We need the piece that passes a centring spring's force to a valve spool and stops at a fixed place, so that the spool always rests in the middle. Measure outward from the stop, a flat step in the body between diameters 16.6 and 24.5.

At rest the spool's end land, 15.99 in diameter with a 0.3 chamfer, stands 3 mm past the step. Beyond it is a stub of 10 mm with a 0.5 root fillet. The spring is 16 outside, of 1.6 wire. It wants a fitted length of 22, and its far seat is at 26.5. It presses with 34 N at rest and 49 N at full stroke.

The spool lifts the piece by 3.5 mm into a 19.5 mm recess. On the opposite stroke the spool withdraws 3.5 mm and must find its way back. All this runs in hydraulic oil. Quantity: 100,000 a year.

The spool's shoulder rests 3 mm beyond the stop, so a flat washer cannot touch both. I make a shallow cup: its rim sits on the step and its floor on the shoulder. The far seat and the spring's fitted length leave 26.5 - 22 = 4.5 mm, hence 3 mm of cup and a 1.5 mm floor.

The outside is 18.5, which clears the 19.5 recess. The cup is 16.3 inside, and an 11 mm hole clears the stub's root fillet.

On the opposite stroke the land leaves the cup by 0.5 mm. The washer can then drop by the 0.5 mm of play on the stub. A 0.3 chamfer in the cup's mouth, the land's own 0.3 and 0.15 of clearance take up 0.75, so the land slides back in.

Loads are under 50 N, so free-cutting steel is enough. It is turned from bar and tumbled, which takes off burrs that could reach the spool.

The model, in FreeCAD:

```python
"""Spring washer."""

import FreeCAD as App
import Part
from FreeCAD import Vector

NECK_R = 0.5
STUB_D = 10
WASHER_D, WASHER_HOLE, WASHER_T = 18.5, STUB_D + 2 * NECK_R, 1.5
CUP_D, CUP_DEPTH = 16.3, 3  # the washer is cupped over the spool's end land, which returns into it along a lead-in
BREAK = 0.5
LEAD_IN = 0.3


def rod(d, z0, z1):
    return Part.makeCylinder(d / 2, z1 - z0, Vector(0, 0, z0))


washer = rod(WASHER_D, 0, CUP_DEPTH + WASHER_T)
top = [e for e in washer.Edges if abs(e.CenterOfMass.z - (CUP_DEPTH + WASHER_T)) < 1e-4]
washer = washer.makeChamfer(BREAK, top)
washer = washer.cut(rod(CUP_D, 0, CUP_DEPTH))
mouth = [e for e in washer.Edges if abs(e.CenterOfMass.z) < 1e-4 and abs(e.Curve.Radius - CUP_D / 2) < 1e-4]
washer = washer.makeChamfer(LEAD_IN, mouth)
washer = washer.cut(rod(WASHER_HOLE, 0, CUP_DEPTH + WASHER_T))

result = washer
Part.show(result)
```
